This arm joins a welding robot's shoulder to its elbow, 690 mm along, and takes 2,400 N m at the shoulder; 400 are needed a year. Measured from the shoulder axis and its reducer's output face, that output is 180 mm in diameter and stands out 33 mm, with fifteen M10 threads on circles of 112 and 156 mm and an 8 mm dowel on the larger; the elbow's output faces the same way, 18 mm nearer the machine, 130 mm in diameter and 24 mm out, with twelve M8 on 68 and 106 mm and a dowel on the larger. Both outputs let out grease at their centre, inside a 52 mm O-ring that seals on the arm. The arm also holds a stop pin (shank 22 x 32 mm) 120 mm beyond the elbow axis, 17° to the rear; meets rubber blocks 44 mm wide at 152 mm radius, 2° past 85° back and 135° forward, with up to 62 kN, on faces 38 mm above the shoulder axis (rear block) and 32 mm in front of it (front block); takes an 8 mm gauge pin at 146 mm along, 22 mm forward, and a 4 mm one in its rear edge at the elbow axis, 12 mm nearer the machine than the shoulder's output face; and carries two conduit clamps at 277 and 419 mm.

The arm has to be stiff, light and hollow, with two accurate seats, so it is a cored sand casting in A356, milled at the joints. At 400 mm from the shoulder, the beam is 132 x 70 mm with 8 mm walls, and 9 mm under the conduit's channel. At 2,400 N m such a box sees about 30 MPa. The stops are harder on it: 62 kN at 152 mm is 9.4 kN m, or up to 120 MPa. As cast, A356 yields at about 85 MPa, so the casting must be ordered in T6, which yields at 165.

Each hub fits over its reducer's output with 0.04 to 0.15 mm of play. The dowel only sets the angle, so its hole is drawn out by 1 mm along the radius. The screws sit in recesses, where 14 mm of metal remains under the M10 heads and 12 mm under the M8.

An ear behind the elbow end carries the stop pin. The striker is cast on the inner face, with its ends square to the blocks. A pad makes the wall 23 mm thick there, so the 16 mm deep gauge hole stays blind. Two 50 mm holes let the core out and are plugged afterwards.

The part in CadQuery (millimetres):

```python
"""Lower arm. x runs from the shoulder (axis 2) to the elbow (axis 3), and z to the front. y = 0 is the robot's middle; the shoulder reducer's output face lies at y = -126 and looks to -y."""

import math
import cadquery as cq

ARM_LENGTH = 690  # axis 2 to axis 3
DRAFT, LOFT_DRAFT, STOCK, LEAD_IN = 1.5, 3, 3, 0.5
BLEND = 3
MILLED_FIT = 0.06  # F8, on a seat in aluminium that is too wide for the boring head and centres no gear
PITCH = {5: 0.8}
CORE_DRILL = {5: 4.2}
CLEAR = {8: 9, 10: 11}
WASHERS = {8: (8.4, 16, 1.6), 10: (10.5, 20, 2)}  # ISO 7089, 300 HV, on slots and under the screws that carry the arm on cast aluminium
DOWEL, DOWEL_SLIP = (8, 20), 8.03  # ISO 2338, clocks the castings; its hole in the part that is slid on
DOWEL_SLOT = 1, 11  # in the lower arm that hole is drawn out along the radius, so far and so deep: the pilot centres, and the dowel only clocks
ZERO_D, ZERO_DEPTH = 4, 7  # a pair of reamed holes across each joint: a pin gauge enters both at the axis's zero

# cluster: (bolt circle, angles) of each of the three clusters
R2 = dict(seat_y=-60, output_d=180, output_z=66, screw=10, cluster=((112, (-12, 12)), (156, (-17, 0, 17))))
R3 = dict(seat_y=-62, output_d=130, output_z=46, screw=8, cluster=((68, (0,)), (106, (-21, 0, 21))))
SHOULDER_RANGE = (-85, 135)
OVERRUN = 2
BUFFER = (48, 44, 25)
BUFFER_R = 152
BUFFER_FACES = (38, 32)
STRIKER_Y = -66
PIN_AT, PIN_Y = (120, -17), -88  # radius and angle from the axis; the face of the pin's boss
PIN_EAR, PIN_EAR_Y = (100, 52), (-92, -132)  # carries the elbow's pin behind the end of the arm: its width at the axis and round the pin
PIN_SHANK = (22, 32)
PIN_RING = (40, 17)
SHOULDER_ZERO = (146, 22)  # with the lower arm upright, an 8 mm pin passes through a lug on the robot's shoulder into this hole
ARM_MID = 127
ARM_ROWS = [(-125, -125, 125, 97, 190, 9), (20, -124, 125, 97, 190, 9), (70, -106, 122, 97, 190, 8), (120, -78, 117, 97, 188, 6),
            (175, -61, 109, 98, 175, 4.5), (240, -57, 98, 100, 173, 4), (310, -58, 84, 102, 173, 4), (400, -64, 68, 105, 175, 4),
            (490, -72, 55, 104, 177, 4), (560, -79, 52, 97, 180, 4.5), (610, -85, 66, 89, 184, 6), (650, -90, 86, 87, 185, 8),
            (680, -92, 92, 87, 185, 9), (782, -92, 92, 87, 185, 9)]
ARM_ROOM_ROWS = [(135, -58, 104, 106, 158, 4), (175, -53, 101, 106, 157, 4), (240, -49, 90, 108, 156, 4), (310, -50, 76, 110, 156, 4),
                 (400, -56, 60, 113, 157, 4), (490, -64, 47, 112, 158, 4), (545, -69, 44, 108, 159, 4), (585, -72, 46, 104, 160, 4)]
HUB_RECESS = ((218, -150), (160, -128))  # diameter and floor at axes 2 and 3
HUB_RELIEF = 48  # round the grease port
JACKING = 32  # degrees to each side of the shoulder's screw clusters: open threads, to push the arm off its pilot
CHANNEL, CHANNEL_Y = [(172, -26), (172, 62), (360, 44), (566, 28), (566, -48), (360, -34)], -166
SADDLES = ((277, 10), (419, -10))
SADDLE_Y = -175
SADDLE_SPAN = 66
STRIKER_PAD, STRIKER_PAD_Y = ((120, 190), (6, 120)), -120  # in the hollow, behind the striker and the blind zero hole
CORE_PLUGS, CORE_PLUG_D, CORE_PLUG_Y = ((230, 20), (480, -8)), 50, -98


def polar(r, angle, centre=(0, 0)):
    return centre[0] + r * math.cos(math.radians(angle)), centre[1] + r * math.sin(math.radians(angle))


def spread(count, start=0):
    return [start + 360 * k / count for k in range(count)]


def ring(d, angles, centre=(0, 0)):
    return [polar(d / 2, a, centre) for a in angles]


def drill(d, top, bottom, spots):
    """Cylinders along Y at the spots (x, z)."""
    return cq.Workplane("XZ", origin=(0, top, 0)).pushPoints(spots).circle(d / 2).extrude(top - bottom)


def seat(d, level, depth, spot):
    """A bored seat that enters the face at that level from +Y, with its lead-in."""
    r = d / 2
    return (
        cq.Workplane("XY", origin=(spot[0], level, spot[1]))
        .polyline([(0, 0.01), (r + LEAD_IN + 0.01, 0.01), (r, -LEAD_IN), (r, -depth), (0, -depth)])
        .close()
        .revolve(360, (0, 0, 0), (0, 1, 0))
    )


def outline(points, radius):
    """A flat face through corners (x, z)."""
    return cq.Sketch().polygon([*points, points[0]]).vertices().fillet(radius)


def belted(r0, r1, centres):
    """The face round two circles, one at the origin and one along x."""
    a = math.degrees(math.acos((r0 - r1) / centres))
    far = (centres, 0)
    return (
        cq.Sketch()
        .arc(polar(r0, a), (-r0, 0.0), polar(r0, -a))
        .segment(polar(r0, -a), polar(r1, -a, far))
        .arc(polar(r1, -a, far), (centres + r1, 0.0), polar(r1, a, far))
        .segment(polar(r1, a, far), polar(r0, a))
        .assemble()
    )


def disc(d, centre=(0, 0)):
    return cq.Sketch().push([centre]).circle(d / 2)


def drafted(sketch, parting, *ends, edge=0, angle=DRAFT):
    """A prism along Y that narrows from the parting to each end, where its edge is rounded."""
    halves = []
    for end in ends:
        half = cq.Workplane("XZ", origin=(0, parting, 0)).placeSketch(sketch).extrude(parting - end, taper=angle)
        if edge:
            half = half.faces(">Y" if end > parting else "<Y").edges().fillet(edge)
        halves.append(half)
    return halves[0].union(halves[1]) if halves[1:] else halves[0]


def span(xs, ys, radius):
    return outline([(xs[0], ys[0]), (xs[1], ys[0]), (xs[1], ys[1]), (xs[0], ys[1])], radius)


def section(x, y0, y1, z0, z1, n, mid, slope):
    """The outline across X at x: y0 to y1 wide at height mid, z0 to z1 high. n: 2 an ellipse, 3 full, 6 nearly square. Both halves lean in from mid by slope, the draft."""
    y, half, edges = (y0 + y1) / 2, (y1 - y0) / 2, []
    for high in (z1 - mid, z0 - mid):
        lean = min(slope * abs(high), 0.6 * half)
        fine = []
        for k in range(401):
            t = k * math.pi / 400
            rise = abs(math.sin(t)) ** (2 / n) if 0 < k < 400 else 0
            across = math.copysign(abs(math.cos(t)) ** (2 / n), math.cos(t))
            fine.append(cq.Vector(x, y + (half - lean * rise) * across, mid + high * rise))
        run = [0]
        for a, b in zip(fine, fine[1:]):
            run.append(run[-1] + (b - a).Length)
        points = [fine[0]]
        for k in range(1, 12):
            s = run[-1] * k / 12
            i = sum(d <= s for d in run) - 1
            points.append(fine[i] + (fine[i + 1] - fine[i]) * ((s - run[i]) / (run[i + 1] - run[i])))
        points.append(fine[-1])
        ways = [cq.Vector(0, -lean, way * high).normalized() * (run[-1] / 12) for way in (1, -1)]
        edges.append(cq.Edge.makeSpline(points, tangents=ways, parameters=list(range(13)), scale=False))
    return cq.Wire.assembleEdges(edges)


def rounded(s, depth, how):
    """Rows that close the end s over depth: a barrel about "z" (which narrows at its tip, for draft), or "flat" with an edge of that radius."""
    x, y0, y1, z0, z1, n, mid = s
    y, out = (y0 + y1) / 2, []
    for f in (0.12, 0.2, 0.3, 0.4, 0.5, 0.6, 0.7, 0.8, 0.87, 0.93, 0.97, 0.99, 1):
        fy, fz = {"z": (f, 1 - (1 - f) ** 4 * 1.3), "flat": (1, 1)}[how]
        edge = abs(depth) * (1 - f) * (how == "flat")
        out.append((x + depth * (1 - math.sqrt(1 - f * f)), y + (y0 - y) * fy + edge, y + (y1 - y) * fy - edge, mid + (z0 - mid) * fz + edge, mid + (z1 - mid) * fz - edge, n, mid))
    return out


def even(rows, count):
    """Rows at even steps, on curves that pass through the given ones and never overshoot them: a loft through uneven sections bulges."""
    steps = [math.hypot(b[0] - a[0], max(abs(v - u) for u, v in zip(a[1:5], b[1:5]))) for a, b in zip(rows, rows[1:])]
    rates = [[(v - u) / h for u, v in zip(a, b)] for a, b, h in zip(rows, rows[1:], steps)]
    slopes = [rates[0], *([2 * p * q / (p + q) if p * q > 0 else 0 for p, q in zip(a, b)] for a, b in zip(rates, rates[1:])), rates[-1]]
    out = []
    for i in range(count):
        s, k = i * sum(steps) / (count - 1), 0
        while k < len(steps) - 1 and s > steps[k]:
            s, k = s - steps[k], k + 1
        t, h = s / steps[k], steps[k]
        out.append([(1 + 2 * t) * (1 - t) ** 2 * a + t * (1 - t) ** 2 * h * p + t * t * (3 - 2 * t) * b + t * t * (t - 1) * h * q
                    for a, b, p, q in zip(rows[k], rows[k + 1], slopes[k], slopes[k + 1])])
    return out


def body(rows, start, end, count=24):
    """A smooth solid along X through rows (x, y0, y1, z0, z1, n, mid), laid down so that its height runs to -Y. start, end: (depth, "z" or "flat") closes that end with a barrel or an edge radius."""
    for way, how in ((1, start), (-1, end)):
        first, *rest = rows[::way]
        rows = (rounded(first, way * how[0], how[1]) + rest)[::way]
    rows = even(rows, count)
    near = [(rows[max(k - 1, 0)], rows[min(k + 1, len(rows) - 1)]) for k in range(len(rows))]
    steep = [min(math.hypot(1, max(abs(b[1] - a[1]), abs(b[2] - a[2])) / (b[0] - a[0])), 4) for a, b in near]
    loft = cq.Solid.makeLoft([section(*r, math.tan(math.radians(LOFT_DRAFT)) * s) for r, s in zip(rows, steep)])
    return cq.Workplane(obj=loft).rotate((0, 0, 0), (1, 0, 0), 90)


def clusters(r, centre, start):
    return [p for a in spread(3, start) for d, angles in r["cluster"] for p in ring(d, [a + b for b in angles], centre)]


def striker():
    """The lug of axis 2 on the inner face of the arm; each of its ends meets a block squarely."""
    inner, outer = BUFFER_R - BUFFER[1] / 2, BUFFER_R + BUFFER[1] / 2
    rear, front = -90 - SHOULDER_RANGE[0] + OVERRUN, -90 - SHOULDER_RANGE[1] - OVERRUN
    points = [*[polar(r, rear, polar(BUFFER_FACES[0], rear + 90)) for r in (inner, outer)],
              *[polar(r, front - 90, polar(BUFFER_FACES[1], front + 180)) for r in (outer, inner)]]
    rim = cq.Wire.makePolygon([cq.Vector(*p) for p in points], close=True)
    rim = rim.fillet2D(5, rim.Vertices())
    return cq.Sketch().face(rim.offset2D(1)[0])


PIN_SPOT = polar(*PIN_AT, (ARM_LENGTH, 0))
HUBS = [(R2, (0, 0), HUB_RECESS[0], -ARM_ROWS[0][3], 60), (R3, (ARM_LENGTH, 0), HUB_RECESS[1], -ARM_ROWS[-1][3], 0)]


def arm_outside():
    rows = [(*row, ARM_MID) for row in ARM_ROWS]
    arm = body(rows, start=(rows[0][2], "z"), end=(rows[-1][2], "z"), count=96)
    arm = arm.cut(drafted(outline(CHANNEL, 18), -200, CHANNEL_Y, angle=12, edge=4))
    for x, z in SADDLES:
        arm = arm.union(drafted(span((x - 14, x + 14), (z - 45, z + 45), 12), -150, SADDLE_Y - 2, angle=4))
    for at in CORE_PLUGS:
        arm = arm.union(drafted(disc(CORE_PLUG_D + 20, at), -118, CORE_PLUG_Y, edge=2, angle=8))
    ear = belted(PIN_EAR[0] / 2, PIN_EAR[1] / 2, PIN_AT[0]).moved(cq.Location((ARM_LENGTH, 0, 0), (0, 0, 1), PIN_AT[1]))
    arm = arm.union(drafted(ear, -ARM_MID, *PIN_EAR_Y, edge=3))
    arm = arm.union(drafted(disc(PIN_RING[0] + 6, PIN_SPOT), -112, PIN_Y + STOCK, edge=2, angle=5))

    # the striker, with a fillet where it meets the arm
    arm = arm.union(drafted(striker(), -118, STRIKER_Y, edge=2))
    arm = arm.edges(cq.selectors.BoxSelector((105, -110, 20), (190, -90, 110))).fillet(BLEND)

    for r, centre, (d, floor), _, _ in HUBS:
        face = r["seat_y"] - r["output_z"]
        arm = arm.cut(drafted(disc(d + 2, centre), -196, floor - STOCK, edge=5, angle=3))
        arm = arm.cut(drafted(disc(r["output_d"] - 6, centre), -80, face + STOCK, edge=3))
        arm = arm.cut(drafted(disc(HUB_RELIEF, centre), face + STOCK + 1, face - 1, edge=2, angle=10))
    return arm


def arm_room():
    """The hollow of the beam, with its two core holes"""
    room = body([(*row, ARM_MID) for row in ARM_ROOM_ROWS], start=(20, "flat"), end=(20, "flat"))
    for at in CORE_PLUGS:
        room = room.union(drafted(disc(CORE_PLUG_D - 6, at), -ARM_MID + 2, -70))
    return room.cut(drafted(span(*STRIKER_PAD, 12), PIN_Y, STRIKER_PAD_Y, edge=6, angle=5))


arm = arm_outside().cut(arm_room())

# Hubs: the seat on the reducer's output, and the screws in the recess
for r, centre, (d, floor), inner, start in HUBS:
    face, screw = r["seat_y"] - r["output_z"], r["screw"]
    screws = clusters(r, centre, start)
    dowel = ring(r["cluster"][1][0], [start + 60], centre)
    arm = arm.cut(seat(r["output_d"] + MILLED_FIT, inner, inner - face, centre))
    arm = arm.cut(drill(d - 22, floor, floor - 2 * STOCK, [centre]))  # floor of the recess
    arm = arm.cut(drill(WASHERS[screw][1] + 1, floor + screw, floor - 0.5, screws))  # counterbores
    arm = arm.cut(drill(CLEAR[screw], face + STOCK + 1, floor + screw - 0.5, screws))
    arm = arm.cut(drill(DOWEL_SLIP, face + 0.5, floor - STOCK - 1, dowel))  # in one clamping with the seat
    arm = arm.cut(drill(10, face + 1, floor - 0.5, [centre]))  # grease port
    arm = arm.cut(
        cq.Workplane("XZ", origin=(0, face, 0))
        .pushPoints(dowel)
        .slot2D(DOWEL_SLOT[0] + DOWEL_SLIP, DOWEL_SLIP, start + 60)
        .extrude(DOWEL_SLOT[1])
    )

# Jacking holes
jacking = ring(R2["cluster"][1][0], [a + side * JACKING for a in spread(3, 60) for side in (-1, 1)])
arm = arm.cut(drill(8, R2["seat_y"] - R2["output_z"] + STOCK + 1, HUB_RECESS[0][1] - 0.5, jacking))

# Saddle pads and their screws
SADDLE_SCREWS = [(x, z + side * SADDLE_SPAN / 2) for x, z in SADDLES for side in (-1, 1)]
for x, z in SADDLES:
    arm = arm.cut(cq.Workplane("XZ", origin=(x, SADDLE_Y, z)).rect(40, 110).extrude(8).edges("|Y").fillet(10))
arm = arm.cut(drill(5, SADDLE_Y + 10, SADDLE_Y - 0.5, SADDLE_SCREWS))
arm = arm.cut(drill(CORE_DRILL[5], SADDLE_Y + 10 + 3 * PITCH[5], SADDLE_Y, SADDLE_SCREWS))

# Fixture holes, plugged afterwards, and core holes
arm = arm.cut(drill(10, CHANNEL_Y + 13, CHANNEL_Y - 0.5, list(CORE_PLUGS)))
for at in CORE_PLUGS:
    arm = arm.cut(seat(CORE_PLUG_D, CORE_PLUG_Y, 18, at))

# Face and seat of the stop pin
arm = arm.cut(drill(PIN_RING[0] + 6, PIN_Y + STOCK + 1, PIN_Y, [PIN_SPOT]))
arm = arm.cut(seat(PIN_SHANK[0], PIN_Y, PIN_SHANK[1] + 1, PIN_SPOT))

# Zero holes
arm = arm.cut(drill(DOWEL[0], -ARM_ROWS[0][3] + 2, -ARM_ROWS[0][3] - 16, [SHOULDER_ZERO]))
arm = arm.cut(cq.Workplane("XY", origin=(ARM_LENGTH, -114, ARM_ROWS[-1][1] + 1 - 2)).circle(ZERO_D / 2).extrude(ZERO_DEPTH + 2))

result = arm
```
